The rear axle of a rover rolls freely by 35° each way on a shaft along the vehicle, and this part holds the shaft's two bearings in the frame. The datum is the rear face of a 10 mm cross member with a 42 mm bore and four M4 threads on a 52 mm circle. The bearings are 25 x 37 x 7 mm with 33 mm between them; the front one's outer end is 23 mm ahead of the datum, the rear one's 24 mm behind it. Blocked wheels can twist the shaft sideways with 78 N m. Stops leave a 61 mm circle free in the first 4 mm behind the cross member, and a sensor leaves 43 mm in front. Sand and splashes reach it. Five are made a year.

The bearings' centres are 40 mm apart, so the twist loads each with 78/0.04 = 1,950 N. One turned piece of 6061 holds both seats, which keeps them in line better than two separate holders would.

The tube is 41 mm outside, with 2 mm of wall round the seats and 3 mm between them, where the 35 mm bore leaves 1 mm shoulders for the outer rings. Behind the flange it bends with 1,950 x 17.5 = 34 N m, which is 11 MPa.

A 41.96 mm pilot fills the cross member's bore and takes the side forces. The 60 mm flange is 3 mm thick and is the weaker section: if the pilot took none of the twist, a screw would pull 760 N at a 5.5 mm lever, about 175 MPa over a 16 mm width. The metal yields near 275 MPa.

The part in CadQuery (millimetres):

```python
"""Roll housing."""

import math
import cadquery as cq

CLEAR = {2.5: 2.9, 3: 3.4, 4: 4.5, 5: 5.5, 6: 6.6, 8: 9}
PRESS = 0.012


def polar(radius, angle, centre=(0, 0)):
    return (centre[0] + radius * math.cos(math.radians(angle)), centre[1] + radius * math.sin(math.radians(angle)))


def circle_of(diameter, count, start=0):
    return [polar(diameter / 2, start + k * 360 / count) for k in range(count)]


CROSS_T = 10
ROLL_FLANGE_HOLES = circle_of(52, 4, 45)
ROLL_PILOT = 42
ROLL_SEAT = 37 - PRESS
ROLL_HOUSING = [
    (ROLL_SEAT, -23, 0.4), (41, -23, 0.5), (41, -CROSS_T - 1), (ROLL_PILOT - 0.04, -CROSS_T), (ROLL_PILOT - 0.04, 0), (60, 0, 0.3), (60, 3, 0.3), (41, 3), (41, 24, 0.5),
    (ROLL_SEAT, 24, 0.4), (ROLL_SEAT, 17), (35, 17), (35, -16), (ROLL_SEAT, -16)]  # two 6805 seats


def half_section(profile):
    """The (radius, z) points of a turned outline; a third number chamfers that corner."""
    corners = [cq.Vector(d / 2, z) for d, z, *_ in profile]
    points = []
    for k, (corner, (_, _, *edge)) in enumerate(zip(corners, profile)):
        if edge:
            for neighbour in (corners[k - 1], corners[(k + 1) % len(corners)]):
                points.append(corner + (neighbour - corner).normalized() * edge[0])
        else:
            points.append(corner)
    return [(p.x, p.y) for p in points]


housing = (
    cq.Workplane("XZ")
    .polyline(half_section(ROLL_HOUSING))
    .close()
    .revolve(360, (0, 0, 0), (0, 1, 0))
)
housing = (
    housing.copyWorkplane(cq.Workplane("XY", origin=(0, 0, 3)))
    .pushPoints(ROLL_FLANGE_HOLES)
    .hole(CLEAR[4], 3)
)

result = housing
```
